Heavy battery modules hang under hollow floor beams in an aircraft cabin. Each M8 bolt passes down through floor sheet and beam, and would squash the beam when tightened.

- Beam: square tube, 38.1 mm outside, 2 mm wall.
- At each bolt the top wall has a 13 mm hole and the bottom wall a 9 mm hole, in line.
- The floor sheet lies on the beam's top face and must stay flat there.
- Each bolt carries a quarter of a 33.1 kg module, up to 3.3 g, plus its own tightening force, which may be set to suit this part.
- It must go in from above after the beam has been welded and coated.
- 800 a year.

A plain tube round the bolt does the job. It drops through the 13 mm hole and stands on the inside of the bottom wall, so its length is 38.1 − 2 = 36.1 mm, and its top ends flush under the floor sheet.

Stock tube of 12.7 mm with a 1.6 mm wall slides in with 0.3 mm of play and leaves a 9.5 mm bore for the bolt. In 6061-T6 its section of 56 mm² yields at about 56 × 240 = 13.4 kN, so the bolts are tightened to less than that. The module itself pulls only 33.1 × 9.81 × 3.3 / 4 = 268 N.

At 800 a year the piece should need no machining: it is sawn to length, tumbled to clear the burrs, and anodised.

CAD program (FreeCAD, mm):

```python
"""Beam sleeve."""

import FreeCAD as App
import Part
from FreeCAD import Vector

BEAM = 38.1
BEAM_WALL = 2
SLEEVE_D, SLEEVE_WALL, SLEEVE_L = 12.7, 1.6, BEAM - BEAM_WALL  # keeps a module's bolt from crushing the beam
DOWN = Vector(0, 0, -1)


def drill(shape, d, depth):
    """A hole down from the origin."""
    return shape.cut(Part.makeCylinder(d / 2, depth, Vector(0, 0, 0), DOWN))


sleeve = Part.makeCylinder(SLEEVE_D / 2, SLEEVE_L, Vector(0, 0, 0), DOWN)
sleeve = drill(sleeve, SLEEVE_D - 2 * SLEEVE_WALL, SLEEVE_L)

result = sleeve
Part.show(result)
```
